At the outer end of a wheel's fixed axle, the inner ring of a 17 x 30 x 7 mm sealed bearing must be clamped endwise while the outer ring turns. The inner ring's face is the datum: it stands 0.5 mm proud of the axle's end, its outside diameter is about 21 mm, and the axle has a central M6 thread that can pull with about 6 kN. A closed hub turns round the spot, with a 26 mm bore and a floor 5 mm beyond the datum, and nothing that stands still may touch it; the place is dry, and 400 pieces are needed each year.

Only 5 mm lies between the bearing and the turning hub, so the screw's head has to disappear into the clamp. I make a 4 mm washer with a countersink 13.5 mm wide for an M6 countersunk screw. The head ends flush, and 1 mm of air remains.

The outside is 21 mm, no larger than the inner ring, so it stays off the seal and the outer ring. Its flat face starts inside a 0.3 mm chamfer and bears between 17 and 20.4 mm, about 100 mm². At 6 kN that is 60 MPa, which 303 carries easily.

The face rests on the ring and not on the axle, thanks to the 0.5 mm step, so the whole pull goes into the clamp. It is turned, drilled and countersunk from bar.

CAD program (build123d, mm):

```python
"""End washer."""

import math
from build123d import *

def shape(points):
    """A flat outline through (x, y) or (x, y, corner radius)."""
    edges, corners = [], []
    for before, here, after in zip(points[-1:] + points, points, points[1:] + points[:1]):
        p = Vector(*here[:2])
        u, v = (Vector(*before[:2]) - p).normalized(), (Vector(*after[:2]) - p).normalized()
        r, half = sum(here[2:]), math.radians(u.get_angle(v)) / 2
        corners.append((p + u * r / math.tan(half), p + (u + v).normalized() * r * (1 / math.sin(half) - 1), p + v * r / math.tan(half)) if r else (p, p, p))
    for (a, mid, b), following in zip(corners, corners[1:] + corners[:1]):
        if (a - b).length > 1e-6:
            edges.append(Edge.make_three_point_arc(a, mid, b))
        if (b - following[0]).length > 1e-6:
            edges.append(Edge.make_line(b, following[0]))
    face = Face(Wire(edges))
    return face if face.normal_at().Z > 0 else -face


def turned(profile, at=Plane.XY, mode=Mode.ADD):
    """Revolves a half section of (radius, z) about the plane's z."""
    revolve(at * (Plane.XZ * shape(profile)), Axis(at.origin, at.z_dir), mode=mode)


END_WASHER = [(3.3, 0), (10.2, 0), (10.5, 0.3), (10.5, 3.7), (10.2, 4), (6.75, 4), (3.3, 0.55)]

with BuildPart() as p:
    turned(END_WASHER)

result = p.part
```
